A robot gripper opens and shuts by a nut that travels along a screw. The screw must hold the grip when power fails. One per gripper, 50 a year.

Zero is the rear face of its only bearing, a 6001 (12 × 28 × 8 mm), which lies from 0 to 8. It takes 700 N of thrust, backwards as well as forwards. A gear motor drives the screw with 0.45 N m. Its 6 mm shaft reaches from behind to +13, with a flat from +4.

The nut is bronze, 12 mm long, and its middle travels from 31.3 to 42.7. It is put on from the front. A loose collar, 6 mm long with a 4.5 mm bore, then stops it at 48.7; a 2 mm cross pin at 51.7 holds the collar.

Room around the screw: 17 mm across from −3 to 0, 24 mm from 8 to 18, and 8 mm from there to 24. It runs indoors, lightly greased.

To hold without power, the thread must lock itself. M6 × 1 climbs at only about 3.4°, well under its friction angle. At 700 N its core sees about 39 MPa, so free-cutting 303 stainless is strong enough and turns well.

The rear end is a sleeve with a reamed 6 mm bore for the motor's shaft, and an M3 set screw meets the flat. Its 12.01 mm seat takes the bearing with a light press. A 14.8 mm shoulder bears the thrust one way. A circlip in an 11.5 × 1.1 mm groove bears it the other way, and lets the bearing slide on from the front.

The front end is plain and 4.46 mm across, thinner than the thread's core, so the nut passes over it before the collar is pinned. The cross hole makes this the weakest section: about 7 mm² are left, or 100 MPa at 700 N. The motor must therefore not run into the open stop with more than its rated torque.

The part in build123d (millimetres):

```python
"""Lead screw. z points to the front, and the bearing's rear face, the brief's zero, is at z = 88."""

import math
from dataclasses import dataclass
from build123d import *

EDGE = 0.4  # lead-in on turned edges
SLIP = 0.04
PRESS = 0.02
PITCH = {2.5: 0.45, 3: 0.5, 4: 0.7, 5: 0.8, 6: 1, 8: 1, 12: 1, 15: 1, 16: 1, 19: 1, 22: 1}
BARREL_END = 88
MOTOR_SHAFT = 6
THRUST = (12, 28, 8)
CIRCLIP_B = 1.8
CIRCLIP_GROOVE = (11.5, 1.1)
CIRCLIP_LAND = 0.8
OUTER_PIVOT = (25, 125)
CRANK = 15
SWING = 45
LEAD_D = 6
NUT_L = 12
STOP_COLLAR = (10, 6)
STOP_BORE = 4.5
STOP_PIN = 2
CRANK_PIN = (-CRANK * math.sin(math.radians(SWING / 2)), -CRANK * math.cos(math.radians(SWING / 2)))
NUT_Z, NUT_STROKE = OUTER_PIVOT[1] + CRANK_PIN[0], -2 * CRANK_PIN[0]
FLIP = Rot(180, 0, 0)


@dataclass
class Holes:
    """Like holes. Each is drilled along -z of its place, which is also the place of its screw."""
    places: list
    d: float
    depth: float
    thread: float = 0  # tapped so deep
    sink: float = 0  # countersunk to this diameter
    reamed: bool = False

    core = property(lambda h: round(h.d - PITCH[h.d], 2) if h.thread else h.d)


def tapped(places, d, thread):
    return Holes(places, d, thread + 3 * PITCH[d], thread)


def half_section(points):
    with BuildSketch(Plane.XZ) as section:
        with BuildLine():
            Polyline(*points, close=True)
        make_face()
    return section.sketch


def drill(*groups):
    """Cuts groups of holes in the part that is being built."""
    for h in groups:
        r, over = h.core / 2, 1 if h.sink else 0.2
        wall = [(h.sink / 2, 0), (r, r - h.sink / 2)] if h.sink else [(h.d / 2, 0), (h.d / 2, -h.thread), (r, -h.thread)] if h.thread else [(r, 0)]
        bit = Solid.revolve(half_section([(0, over), (wall[0][0] + over * bool(h.sink), over), *wall[1:], (r, -h.depth), (0, -h.depth - 0.6 * r)]).face(), 360, Axis.Z)
        add([bit.moved(place) for place in h.places], mode=Mode.SUBTRACT)


def broken(points, edge=EDGE):
    """A lathe profile (r, z), anticlockwise, with its square outside corners chamfered."""
    out = []
    for a, b, c in zip([points[-1], *points], points, [*points[1:], points[0]]):
        u, v = Vector(b) - Vector(a), Vector(c) - Vector(b)
        if b[0] > 0 and min(u.length, v.length) > 0.3 and u.normalized().cross(v.normalized()).Z > 0.99:
            size = min(edge, 0.4 * u.length, 0.4 * v.length)
            out += [(round(p.X, 3), round(p.Y, 3)) for p in (Vector(b) - u.normalized() * size, Vector(b) + v.normalized() * size)]
        else:
            out.append(b)
    return out


def radial(r, z, angles):
    return [Rot(0, 0, a) * Pos(r, 0, z) * Rot(0, 90, 0) for a in angles]


def below(points, z=0):
    return [Pos(x, y, z) * FLIP for x, y in points]


NUT_STOP = NUT_Z + NUT_L / 2 + NUT_STROKE  # the nut meets the collar when the fingers are wide open
CIRCLIP_Z = BARREL_END + THRUST[2]
LEAD_START, LEAD_STEP, LEAD_END, LEAD_SET, LEAD_SEAT_END = 108, 136.5, 143, CIRCLIP_Z + 3.5, CIRCLIP_Z + CIRCLIP_GROOVE[1] + CIRCLIP_LAND
LEAD_PROFILE = broken([(0, BARREL_END - 2.5), (7.4, BARREL_END - 2.5), (7.4, BARREL_END), (THRUST[0] / 2 + PRESS / 4, BARREL_END), (THRUST[0] / 2 + PRESS / 4, LEAD_SEAT_END),
                       (5.8, LEAD_SEAT_END + 0.5), (5.8, LEAD_START - 3), (LEAD_D / 2, LEAD_START - 3), (LEAD_D / 2, LEAD_STEP),
                       (STOP_BORE / 2 - SLIP / 2, LEAD_STEP), (STOP_BORE / 2 - SLIP / 2, LEAD_END), (0, LEAD_END)])
LEAD_HOLES = [Holes(below([(0, 0)], BARREL_END - 2.5), MOTOR_SHAFT, 16.5, reamed=True), tapped(radial(5.8, LEAD_SET, [0]), 3, 4.2),
              Holes(radial(STOP_BORE / 2, NUT_STOP + STOP_COLLAR[1] / 2, [0]), STOP_PIN, STOP_BORE + 1, reamed=True)]

with BuildPart() as screw:
    revolve(half_section(LEAD_PROFILE), Axis.Z)
    with BuildSketch(Plane.XZ):
        with Locations((CIRCLIP_GROOVE[0] / 2, CIRCLIP_Z)):
            Rectangle(CIRCLIP_B, CIRCLIP_GROOVE[1], align=Align.MIN)
    revolve(axis=Axis.Z, mode=Mode.SUBTRACT)
    drill(*LEAD_HOLES)

result = screw.part
```
